- Job: the point where a crane's shackle carries a vacuum glass lifter and its pane.
- Carrier: the end of a horizontal steel box beam, 50 mm wide and 60 mm high. Datum: the middle of its top face, at the free end. The pull line lies 10 mm in from that end.
- Shackle: 19 mm pin, 27 mm jaw, cheeks 40 mm across. The pin runs parallel to the beam. The shackle must be fitted and removed by hand and must not touch the beam.
- Load: 8.9 kN in use and 10.8 kN in the proof test, leaning up to 12° along the beam.
- Outdoors, in rain.
- 200 a year.

The shackle needs a smooth round bar to bear on, and the beam offers two flat sides. A U of 20 mm S355 round bar gives both. It is bent hot in one plane and welded to the beam, with no machining. Bent cold, its outside would have to stretch by 10/35 = 29%, and S355 is only sure to give 22%.

The bend's centreline radius is 35 mm, so the legs stand 50 mm apart and close directly onto the beam's sides. They run 54 mm down those sides, which gives long welds loaded in shear. The inside of the crown is 72 mm above the beam, so the shackle's 40 mm cheeks clear the beam by about 42 mm.

The 20 mm bar leaves 3.5 mm a side in the jaw. Taken as a simple beam across the legs, the crown sees 10.8 kN × 70 mm / 4 = 190 N m, or about 240 MPa. That stays below the 345 MPa yield of S355 at this thickness, and the legs' restraint lowers it further. A 12° lean pulls sideways at the middle of the crown's bar, 82 mm above the beam: 10.8 kN × sin 12° × 82 mm = 184 N m, which bends the two legs with about 117 MPa.

The part in CadQuery (millimetres):

```python
"""Lifting eye. x runs across the beam, y up, and z along the beam from the pull line; the middle of the beam's top face, at its free end, is (0, 682, -10)."""

import cadquery as cq

BAR_W = 50
EYE_D = 20
EYE_FOOT = 628
EYE_CENTRE = 729
EYE_R = (BAR_W + EYE_D) / 2

path = (
    cq.Workplane("XY")
    .moveTo(EYE_R, EYE_FOOT)
    .lineTo(EYE_R, EYE_CENTRE)
    .threePointArc((0, EYE_CENTRE + EYE_R), (-EYE_R, EYE_CENTRE))
    .lineTo(-EYE_R, EYE_FOOT)
)

eye = (
    cq.Workplane(cq.Plane(origin=(EYE_R, EYE_FOOT, 0), xDir=(1, 0, 0), normal=(0, 1, 0)))
    .circle(EYE_D / 2)
    .sweep(path)
)

result = eye
```
